Two jaws close on an upright steel barrel of 300 to 410 mm diameter, and this part backs the rubber liner of one jaw. The liner is a 15 mm sheet held by M12 screws, with 24 mm washers and nuts behind. From mid-height, two ribs at 68 to 80 mm and two plates at 145 to 165 mm, above and below, support the part's back and will be cut to its curve. The barrel presses along an upright line with up to 53 kN, never more than 9° from the part's middle. The jaw is welded and painted, and works in oil and mud. Sixty are needed a year.

The liner needs a smooth curved backing, so I roll a laser-cut plate of 12 mm S355 to an inside radius of 265 mm. The liner's face then has a radius of 250 mm, against 205 mm for the largest barrel. Every barrel therefore touches near the middle and not on the two edges.

The height is 476 mm, which spreads the force to 53,000 / 476 = 111 N/mm. The ends stand 73 mm beyond the plates. If only a strip 100 mm wide carried that overhang, it would bend to 111 × 73² / 2 / 2,400 = 123 MPa.

The arc spans 109°. Sixteen 13.5 mm holes take the screws. Their columns, at 20° and 49° to either side, leave the line of contact free. Their rows, 42 and 214 mm from mid-height, keep the washers clear of ribs and plates.

The part in CadQuery (millimetres):

```python
"""Jaw shell."""

import math
import cadquery as cq

PLATE_12 = 12
CLEARANCE = {6: 6.6, 8: 9, 10: 11, 12: 13.5, 16: 17.5, 20: 22}  # screw holes
GRIP_RADIUS = 250
JAW_LINER_THICK = 15
SHELL_HEIGHT = 476
SHELL_RADIUS = GRIP_RADIUS + JAW_LINER_THICK
SHELL_ARC = 109
JAW_SCREWS = [(angle, z) for angle in (-49, -20, 20, 49) for z in (-214, -42, 42, 214)]


def polar(radius, angle):
    return radius * math.cos(math.radians(angle)), radius * math.sin(math.radians(angle))


def shell_place(radius, angle, z):
    """On the jaw's arc, which is centred on +x; z of the place points away from the arc's centre."""
    return cq.Plane(origin=(*polar(radius, angle), z), xDir=(0, 0, 1), normal=(*polar(1, angle), 0))


def curved_plate(radius, thickness):
    outer = radius + thickness
    return (
        cq.Workplane("XY")
        .moveTo(*polar(radius, -SHELL_ARC / 2))
        .threePointArc((radius, 0), polar(radius, SHELL_ARC / 2))
        .lineTo(*polar(outer, SHELL_ARC / 2))
        .threePointArc((outer, 0), polar(outer, -SHELL_ARC / 2))
        .close()
        .extrude(SHELL_HEIGHT / 2, both=True)
    )


part = curved_plate(SHELL_RADIUS, PLATE_12)
for a, z in JAW_SCREWS:
    screw_hole = (
        cq.Workplane(shell_place(SHELL_RADIUS - 1, a, z))
        .circle(CLEARANCE[12] / 2)
        .extrude(PLATE_12 + 2)
    )
    part = part.cut(screw_hole)

result = part
```
